When a tool is released, a piston pushes a spring-loaded nut forward, and this piece is the adjustable contact between them. The datum is the piston's front face at rest, where an M12 x 1.25 thread enters 22 mm deep. The nut's flat face, 60 mm across with a 10 mm threaded hole in the middle, lies 15.5 mm ahead, and 2 mm of air must remain at rest. This gap is set through a side window, and must then stay locked. The piston moves 7 mm and pushes with up to 12 kN. An inductive sensor, 8 mm in diameter with a range of 3 mm, has its centre 8 mm ahead of the datum and its tip 23.6 mm beside the axis, 10.5 mm above it; it must see this piece at rest only. Annual need is 300.

A bolt with a wide, thin head does all three jobs. Screwed in 17.5 mm, it puts its face 13.5 mm ahead of the piston, which leaves the 2 mm gap. Between head and piston there are 8.5 mm, enough for a 6 mm locknut and 2.5 mm of adjustment inward.

The head is 48 mm across so that the sensor can see it: at 10.5 mm above the axis its edge stands 21.6 mm out, 2 mm from the tip. After 7 mm of travel the head is 3.5 mm past the sensor's edge, so the signal drops.

The thread relief, 10.2 mm thick, carries 12,000 / 81.7 = 147 MPa. In the 5 mm head, shear round the relief is 75 MPa. 42CrMo4 takes both and resists denting at each push.

Four 3 mm holes in the rim take a pin, so one of them can be reached through the window to hold the bolt while the nut is tightened. It is turned from bar and blackened.

The model, in OpenSCAD:

```openscad
// Push bolt. Z = 0 is the head's front face, which meets the nut, and Z runs back
// along the thread. The piston's front face, the brief's datum, lies at Z = 13.5.

$fn = 96;

PUSH_D = 48;
PUSH_T = 5;
PUSH_CHAMFER = 0.5;

BOLT_D = 12;
BOLT_END = 31;
BOLT_CHAMFER = 1;

GROOVE_D = 10.2;
GROOVE_W = 2.5;

HOLE_D = 3;
HOLE_DEPTH = 6;

eps = 0.01;

module push_bolt() {
    rotate_extrude()
        polygon([
            [0, 0],
            [PUSH_D / 2 - PUSH_CHAMFER, 0],
            [PUSH_D / 2, PUSH_CHAMFER],
            [PUSH_D / 2, PUSH_T - PUSH_CHAMFER],
            [PUSH_D / 2 - PUSH_CHAMFER, PUSH_T],
            [GROOVE_D / 2, PUSH_T],
            [GROOVE_D / 2, PUSH_T + GROOVE_W],
            [BOLT_D / 2, PUSH_T + GROOVE_W],
            [BOLT_D / 2, BOLT_END - BOLT_CHAMFER],
            [BOLT_D / 2 - BOLT_CHAMFER, BOLT_END],
            [0, BOLT_END]
        ]);
}

module spanner_holes(outer, z, d, depth, angles) {
    for (a = angles)
        rotate([0, 0, a])
            translate([outer / 2 - depth, 0, z])
                rotate([0, 90, 0])
                    cylinder(d = d, h = depth + eps);
}

difference() {
    push_bolt();
    spanner_holes(PUSH_D, PUSH_T / 2, HOLE_D, HOLE_DEPTH, [45, 135, 225, 315]);
}
```
